- Floor of a cargo drone's hub; arms, legs and battery box all bolt to it. 100 a year.
- Datum: plate centre, sizes in mm.
- Arm clamps on top, on the four 45° lines: M6 at radius 141 and 225, 35.5 each side of the line. Each has two 12 mm pilots, 2.5 high with a 0.4 bevel: at radius 225, 19 anticlockwise of the line, and at 141, 19 clockwise.
- Each arm pulls outward with 6.3 kN in the plate's plane.
- Legs below: M6 at (±154, ±72) and (±154, ±128).
- Box below, on three stiff bars: M6 at (±53, ±120) and (0, ±44).
- On top: M4 at (±20, 0) and (±186, ±40); M3 without nuts at (-24, -46), (-24, -115), (112, 40), (-112, -40).
- Grommets: 25 mm holes at (±19.5, -164) and (0, 174), 14 mm at (158, 96).
- Cooling air enters from below.
- Canopy leaves 205 from centre to each side, 245 on the diagonals.

The arms set the material. If the two pilots take the whole 6.3 kN, they press on the hole edges with 6,300 / (2 × 12 × 2.1) = 125 MPa. 7075-T6 carries that at 3 mm thickness, and the bars under the plate take the bending from the box.

The outline is a 396 mm square with its corners cut square to the arms, 240 mm from the centre. That keeps metal outside the outer clamp bolts and stays inside the canopy.

A flat plate with this many holes suits water-jet cutting, with no tool to pay for. A laser would melt the edges, and 7075 sets again with fine cracks, from which fatigue can start under the arms' changing pull. The eight pilot holes are reamed to 12 mm in a jig, because they locate the arms; the M6 holes are 6.6 mm and only clamp. The four M3 holes are tapped in the plate, since they get no nuts. Two 64 mm openings at (±142, 0) let the air in, between the arm clamps. Paint protects the plate outdoors.

The model, in FreeCAD:

```python
"""Lower plate."""

import math
import FreeCAD as App
import Part
from FreeCAD import Vector

ARM_ANGLES = (45, 135, 225, 315)
ARM_Z = 714  # tube axis above the floor
CLEAR = {3: 3.4, 4: 4.5, 5: 5.5, 6: 6.6, 8: 9}  # clearance holes
PLATE_T, PLATE_HALF, PLATE_DIAGONAL = 3, 198, 240
ROOT_L = 102
ROOT_H = 34
ROOT_MARGIN = 6
ROOT_R = PLATE_DIAGONAL - ROOT_MARGIN - ROOT_L / 2
ROOT_BOLT = (42, 35.5)  # through both plates and both blocks, into flange lock nuts
ROOT_PILOT_Y = 19
ROOT_PILOT_D = 12
LOWER_Z = ARM_Z - ROOT_H - PLATE_T
BRACKET_X = 186
BRACKET_Y = 40
LEAD_HOLE = 25
LEAD_WAY = (19.5, -164)
DUCT_WAY_Y = 174
BAR_POST_X = 20
SWITCH_SCREWS = ((24, 46), (24, 115))
COVER_SCREW = (112, 40)
SKID_X = 386
SKID_Z = 22
LEG_Y = 100
LEG_TILT = 19.5
LEG_RUN = (LOWER_Z - SKID_Z) / math.cos(math.radians(LEG_TILT))  # from the skid's axis to the plate
LEG_TOP_X = SKID_X - LEG_RUN * math.sin(math.radians(LEG_TILT))
LEG_SCREW_Y = 28
COMPASS_WAY = 14
COMPASS_LEAD = (4, -4)
RAIL_X = 53
RAIL_BOLT_Y = 120
POST_Y = 44


def polar(radius, degrees, about=(0, 0)):
    return about[0] + radius * math.cos(math.radians(degrees)), about[1] + radius * math.sin(math.radians(degrees))


def four(x, y):
    return [(i * x, j * y) for i in (1, -1) for j in (1, -1)]


def turned(x, y, degrees):
    return polar(y, degrees + 90, polar(x, degrees))


def holes(points, d):
    """Cylinders at points (x, y), to be cut through the plate."""
    return [Part.makeCylinder(d / 2, PLATE_T, Vector(x, y, 0)) for x, y in points]


ROOT_BOLTS = [turned(ROOT_R + x, y, a) for a in ARM_ANGLES for x, y in four(*ROOT_BOLT)]
ROOT_PILOTS = [(k * ROOT_BOLT[0], -k * ROOT_PILOT_Y) for k in (1, -1)]
LOWER_PILOTS = [turned(ROOT_R + x, -y, a) for a in ARM_ANGLES for x, y in ROOT_PILOTS]
LEG_SCREWS = [(x, y + k * LEG_SCREW_Y) for x, y in four(LEG_TOP_X, LEG_Y) for k in (1, -1)]
RAIL_BOLTS, POSTS = four(RAIL_X, RAIL_BOLT_Y), [(0, POST_Y), (0, -POST_Y)]
POWER_HOLES = [(k * LEAD_WAY[0], LEAD_WAY[1]) for k in (1, -1)]
COVER_SCREWS = [(k * COVER_SCREW[0], k * COVER_SCREW[1]) for k in (1, -1)]
COMPASS_HOLE = (LEG_TOP_X + COMPASS_LEAD[0], LEG_Y + COMPASS_LEAD[1])
BAR_POSTS = [(BAR_POST_X, 0), (-BAR_POST_X, 0)]


def octagon(half, diagonal):
    """The corners of a square whose corners are cut off square to the arms."""
    return [turned(half, k * (diagonal * math.sqrt(2) - half), a) for a in (0, 90, 180, 270) for k in (-1, 1)]


def make_lower_plate():
    corners = [Vector(x, y, 0) for x, y in octagon(PLATE_HALF, PLATE_DIAGONAL)]
    plate = Part.Face(Part.makePolygon([*corners, corners[0]])).extrude(Vector(0, 0, PLATE_T))
    plate = plate.makeFillet(6, [e for e in plate.Edges if e.BoundBox.ZLength > PLATE_T / 2])
    return plate.cut([
        *holes(ROOT_BOLTS + LEG_SCREWS + RAIL_BOLTS + POSTS, CLEAR[6]),
        *holes(BAR_POSTS + four(BRACKET_X, BRACKET_Y), CLEAR[4]),
        *holes(LOWER_PILOTS, ROOT_PILOT_D),
        *holes([*((-x, -y) for x, y in SWITCH_SCREWS), *COVER_SCREWS], 3),
        *holes([*POWER_HOLES, (0, DUCT_WAY_Y)], LEAD_HOLE),
        *holes([COMPASS_HOLE], COMPASS_WAY),
        *holes([(142, 0), (-142, 0)], 64),  # cooling air comes in here
    ])


result = make_lower_plate()
Part.show(result)
```
